- Purpose: hold up to four screw terminals beside a transformer core, with up to 240 V between neighbours and 480 V across the row.
- Datum: core end face, at the height of two M4 through bolts 80 mm apart. The core is 96 mm wide and ends 8 mm above the bolts.
- Coil: projects 18 mm from the face, top 8.5 mm below the bolts. Winding ends pass outward over it and are soldered from below.
- Terminals: 13 mm pitch, plates 10 mm wide and 1 mm thick, M4 square nuts 7 x 3.2 mm, ring lugs up to 11.1 mm across.
- Each plate has a 4 mm wide tail going down about 7 mm inward of its screw, and a tag turning down round an edge 11.5 mm outward of it.
- Two stacked 0.8 mm links bridge neighbours; their backs lie 10 to 13.5 mm outward of the screws.
- A 6 mm driver must pass vertically 9 mm out, 36.5 mm either side of centre.
- Loads: 1.5 N m per screw, 60 N driver push.
- 80,000 a year.

Live screws near a warm coil call for a stiff, flame-retardant insulator: PBT-GF30 V0, injection moulded.

A bar 3.5 mm thick lies on the core. A hollow neck, about 52 mm wide, carries the shelf past the coil and leaves the driver's path free. The screws stand 25.5 mm out, beyond the coil's end, so the tags can be reached from below. A 60 N push there needs 60 x 25.5/5.5 = 278 N from the two bolts together, which light tightening supplies.

Fins 1.8 mm thick leave 11.2 mm for the lugs, stop them turning and separate the poles. They also run below the shelf, between the solder tags. The three inner fins have slots, open outward, for the links' backs.

Each nut sits in a 7.4 mm square pocket that takes the screw torque. The shelf is 2.5 mm thick, with a boss under each pocket. Main walls of 1.8 to 3.5 mm and 0.5° draft suit the mould. The neck's hollow opens only downward, so the three ribs inside it widen upward, from 1.8 mm at bolt height to 1.88 mm at the roof. Thinning upward like the fins, to 1.72 mm, they would leave an undercut of 0.04 mm a side.

The part in CadQuery (millimetres):

```python
"""Terminal board."""

import math

import cadquery as cq

DRAFT = 0.5
SIDES = (-1, 1)
CORE_W = 96
LEG = CORE_W / 6
BOLT_Y = (CORE_W - LEG) / 2
WAY_PITCH, FIN_T = 13, 1.8
WAY_YS = [(i - 1.5) * WAY_PITCH for i in range(4)]
FIN_YS = [(i - 2) * WAY_PITCH for i in range(5)]
BOARD_L, BOARD_W, BOARD_WALL = 41, 4 * WAY_PITCH + FIN_T, 2
BAR_T, BAR_DOWN, BAR_HOLE = 3.5, 5.5, 4.5
NECK_L, NECK_W, NECK_UP, NECK_DOWN, NECK_R = 17, BOARD_W - 2, 6.5, 2.5, 2
FIN_UP, FIN_DOWN, FIN_STEP = 10, 7, 21
CHEEK_X, CHEEK = 10.5, (5.5, 2.4)
SHELF_L, SHELF_T, WAY_X, WAY_HOLE = 37, 2.5, 25.5, 4.5
WAY_NUT, WAY_BOSS, WAY_BOSS_H = (7, 3.2), (10, 9.1), 2.2  # a square nut is trapped under each plate
NUT_PLAY = 0.2
TAIL_SLOT = (3.2, 4.4)
PLATE_T = 1
TAIL_X = 5.2
LINK_T = 0.8
LINK_END = 13.5
LINK_BACK = 3.5
LINK_PLAY = 0.4


def pad(spots, size, height, z=0):
    """A drafted pad or pocket at each spot, up or down from z; size is a diameter or (length, width)."""
    root = cq.Workplane("XY", origin=(0, 0, z)).pushPoints(spots)
    outline = root.rect(*size) if isinstance(size, tuple) else root.circle(size / 2)
    pads = outline.extrude(abs(height), taper=DRAFT)
    return pads.mirror("XY", (0, 0, z)) if height < 0 else pads


def link_slot():
    """The room for the links' backs in the three inner fins, which opens toward the mould's slide."""
    root, half = WAY_X + LINK_END - LINK_BACK - LINK_PLAY, LINK_T + LINK_PLAY
    width, flare = 2 * (WAY_PITCH + FIN_T), BOARD_L * math.tan(math.radians(DRAFT))
    return (
        cq.Workplane("YZ", origin=(root, 0, SHELF_T + PLATE_T + LINK_T))
        .rect(width, 2 * half)
        .workplane(offset=BOARD_L)
        .rect(width + 2 * flare, 2 * (half + flare))
        .loft()
    )


def along(x0, x1, ys, width, height):
    return pad([((x0 + x1) / 2, y) for y in ys], (x1 - x0, width), height)


back, ways = NECK_L - BOARD_WALL, [(WAY_X, y) for y in WAY_YS]

# bar and hollow neck
neck = (
    cq.Workplane("XY")
    .moveTo(0, -CORE_W / 2)
    .lineTo(BAR_T, -CORE_W / 2)
    .lineTo(BAR_T, -NECK_W / 2 - NECK_R)
    .tangentArcPoint((NECK_R, NECK_R))
    .lineTo(NECK_L - 1, -NECK_W / 2)
    .lineTo(NECK_L - 1, NECK_W / 2)
    .lineTo(BAR_T + NECK_R, NECK_W / 2)
    .tangentArcPoint((-NECK_R, NECK_R))
    .lineTo(BAR_T, CORE_W / 2)
    .lineTo(0, CORE_W / 2)
    .close()
    .extrude(NECK_UP, taper=DRAFT)
)
# the hollow opens only downward, so its ribs widen toward the roof; they end inside the back wall
rib_section = (
    cq.Sketch()
    .push([(y, (NECK_UP - 1) / 2) for y in FIN_YS[1:-1]])
    .trapezoid(FIN_T, NECK_UP - 1, 90 + DRAFT)
    .reset()
)
ribs = (
    cq.Workplane("YZ", origin=(BOARD_WALL, 0, 0))
    .placeSketch(rib_section)
    .extrude(back + 0.5 - BOARD_WALL)
)
board = (
    along(0, BAR_T, [0], CORE_W, LEG / 2)
    .union(along(0, BAR_T, [0], CORE_W, -BAR_DOWN))
    .union(neck)
    .union(pad([(CHEEK_X, s * NECK_W / 2) for s in SIDES], CHEEK, NECK_UP))
    .cut(along(BAR_T, back, [0], NECK_W - 2 * FIN_T, NECK_UP - BOARD_WALL))
    .union(ribs)
    .union(
        along(
            BOARD_WALL,
            FIN_STEP,
            [*FIN_YS[1:-1], *[s * (NECK_W - FIN_T) / 2 for s in SIDES]],
            FIN_T,
            -NECK_DOWN,
        )
    )
)

# back wall, fins and shelf
comb = (
    cq.Sketch()
    .push([((back + BOARD_L) / 2, 0)])
    .rect(BOARD_L - back, BOARD_W)
    .reset()
    .vertices("<X")
    .fillet(NECK_R)
    .reset()
    .push([(NECK_L + BOARD_L / 2, y) for y in WAY_YS])
    .rect(BOARD_L, WAY_PITCH - FIN_T, mode="s")
    .reset()
)
board = (
    board.union(cq.Workplane("XY").placeSketch(comb).extrude(FIN_UP, taper=DRAFT))
    .union(along(NECK_L - 1, SHELF_L, [0], BOARD_W - FIN_T, SHELF_T))
    .union(along(NECK_L, BOARD_L, FIN_YS, FIN_T, -NECK_DOWN))
    .union(along(FIN_STEP, BOARD_L, FIN_YS, FIN_T, -FIN_DOWN))
    .cut(link_slot())
)

# seats for the nuts and the plates' tails, and the bolts' holes
bolts = (
    cq.Workplane("YZ")
    .pushPoints([(s * BOLT_Y, 0) for s in SIDES])
    .circle(BAR_HOLE / 2)
    .extrude(BAR_T)
)
board = (
    board.union(pad(ways, WAY_BOSS, -WAY_BOSS_H))
    .cut(pad(ways, (WAY_NUT[0] + 2 * NUT_PLAY,) * 2, -WAY_NUT[1] - NUT_PLAY, SHELF_T))
    .cut(pad(ways, WAY_HOLE, WAY_BOSS_H, -WAY_BOSS_H))
    .cut(pad([(WAY_X - TAIL_X - TAIL_SLOT[0] / 2, y) for y in WAY_YS], TAIL_SLOT, SHELF_T))
    .cut(bolts)
)

result = board
```
